- Fixed base on which a motor's signal box turns. It must keep water out both below and above.
- Datum: swivel axis; the housing's pad is z = 0, upward positive.
- Pad: 26 square, with M2.5 threads on a 20 mm square. Cap heads are Ø4.5 and 2.5 high.
- Seal on the pad: O-ring 19 x 1.5.
- A pivot of Ø15.3 passes through. Its flange, Ø18.8, has its top at z = 1.5.
- Between flange and foot lie wave washers, 15.6 x 18.8, that need 1.95 of height and push up with 390 N.
- The box's flat floor slides on top of the foot and is sealed by an O-ring 17 x 1.5. The floor also sweeps over the screw heads.
- Cable drag: 20 N at 62 mm from the axis.
- 30,000 a year, on the outside of the motor, splash.

Two levels are needed: a plate that is screwed down, and a neck that lifts the box over the screw heads. The plate is 3 thick and the heads end at z = 5.5, so a neck up to 6.5 lets the floor pass 1 mm above them.

It is die-cast in aluminium, with the screw holes cored. The faces, bore and seal seats are then turned.

From below come a seal seat 1.15 deep, a counterbore of Ø19.1 up to z = 3.45 for flange and washers, and the Ø15.4 bore. The top seat is also 1.15 deep. Both squeeze their 1.5 mm rings by 23 %.

A narrow ring between radius 10.3 and 11.5 carries the box. The washers' 390 N on that edge resist about 4.5 Nm of tilting, against 1.5 from an upward pull on the cable, taken about the far edge. One edge of the plate has a small notch.

CAD program (build123d, mm):

```python
"""Box foot."""

from functools import cache
from math import radians, tan
from build123d import *

WIDTH = 96
STOCK = 0.5
CLEAR = {2.5: 2.9, 3: 3.4, 4: 4.5, 5: 5.5}
FOOT_SEAL_R = 9.25
FOOT_SEAL_W = 2.1
FOOT_SEAL_DEPTH = 1.15
BOX_FOOT = 26
BOX_SCREWS = 20
BOX_FOOT_T = 3
BOX_FOOT_H = 6.5
FOOT_NOTCH = (1.8, 1, 1)  # the index notch on the foot's near edge: width, reach, depth
BUSH_D = 15.4
BUSH_FLANGE_D = 18.8
BUSH_FLANGE_TO = 1.5
SWIVEL_SPRING, SWIVEL_SPRINGS = (15.6, 18.8, 0.6, 0.75, 3), 3  # three nested washers of three waves draw the tray onto the foot
SPRING_SEAT = BUSH_FLANGE_TO + (SWIVEL_SPRINGS - 1) * SWIVEL_SPRING[2] + SWIVEL_SPRING[3]
BASE_SEAL_D = 22.6  # O-ring 19 x 1.5


def pinwheel(x, y):
    return [(x, y), (-y, x), (-x, -y), (y, -x)]


def square(x, y, pitch):
    return [(x + u, y + v) for u, v in pinwheel(pitch / 2, pitch / 2)]


def half_section(points):
    """A closed outline of (radius, z), to be revolved about Z."""
    with BuildSketch(Plane.XZ) as section:
        with BuildLine():
            Polyline(points, close=True)
        make_face()
    return section.sketch


def inside(contour):
    """All that lies inside a bored contour."""
    return half_section([(0, contour[0][1]), *contour, (0, contour[-1][1])])


def band(d0, d1, z, width):
    return half_section([(d0 / 2, z), (d1 / 2, z), (d1 / 2, z + width), (d0 / 2, z + width)])


@cache
def core_pin(d, depth, draft=3.3):
    """A cored hole from z = 0 to z = depth."""
    with BuildPart() as pin:
        revolve(inside([(d / 2, 0), (d / 2 - abs(depth) * tan(radians(draft)), depth)]), Axis.Z)
    return pin.part


FOOT_SEAT_CONTOUR = [(BASE_SEAL_D / 2, 0), (BASE_SEAL_D / 2, FOOT_SEAL_DEPTH), (BUSH_FLANGE_D / 2 + 0.15, FOOT_SEAL_DEPTH),
                     (BUSH_FLANGE_D / 2 + 0.15, SPRING_SEAT), (BUSH_D / 2 + 0.3, SPRING_SEAT), (BUSH_D / 2, SPRING_SEAT + 0.3), (BUSH_D / 2, BOX_FOOT_H + 1)]
FOOT_NECK_CONTOUR = [(FOOT_SEAL_R + FOOT_SEAL_W / 2, BOX_FOOT_H), (FOOT_SEAL_R + FOOT_SEAL_W / 2, BOX_FOOT_H - FOOT_SEAL_DEPTH),
                     (BUSH_D / 2 - 0.5, BOX_FOOT_H - FOOT_SEAL_DEPTH)]


@cache
def box_foot_casting():
    with BuildPart() as casting:
        with BuildSketch(Plane.XY.offset(-STOCK)):
            RectangleRounded(BOX_FOOT, BOX_FOOT, 3)
        extrude(amount=BOX_FOOT_T + STOCK, taper=3)
        revolve(inside([(11.7, BOX_FOOT_T), (11.5, BOX_FOOT_H + STOCK)]), Axis.Z)
        with BuildSketch(Plane.XY.offset(BOX_FOOT_T - FOOT_NOTCH[2])):
            with Locations((0, -BOX_FOOT / 2)):
                RectangleRounded(FOOT_NOTCH[0], 2 * FOOT_NOTCH[1], 0.4)
        extrude(amount=FOOT_NOTCH[2], taper=-8, mode=Mode.SUBTRACT)
        with Locations((0, 0, -STOCK)):
            add(core_pin(BUSH_D - 0.6, BOX_FOOT_H + 2 * STOCK, 3.8), mode=Mode.SUBTRACT)
            with Locations(square(0, 0, BOX_SCREWS)):
                add(core_pin(CLEAR[2.5] + 0.7, BOX_FOOT_T + STOCK, 5.5), mode=Mode.SUBTRACT)
    return casting.part


with BuildPart() as foot:
    add(box_foot_casting())
    revolve(band(0, WIDTH, 0, BOX_FOOT_H), Axis.Z, mode=Mode.INTERSECT)
    revolve(inside(FOOT_SEAT_CONTOUR), Axis.Z, mode=Mode.SUBTRACT)
    revolve(inside(FOOT_NECK_CONTOUR), Axis.Z, mode=Mode.SUBTRACT)

result = foot.part
```
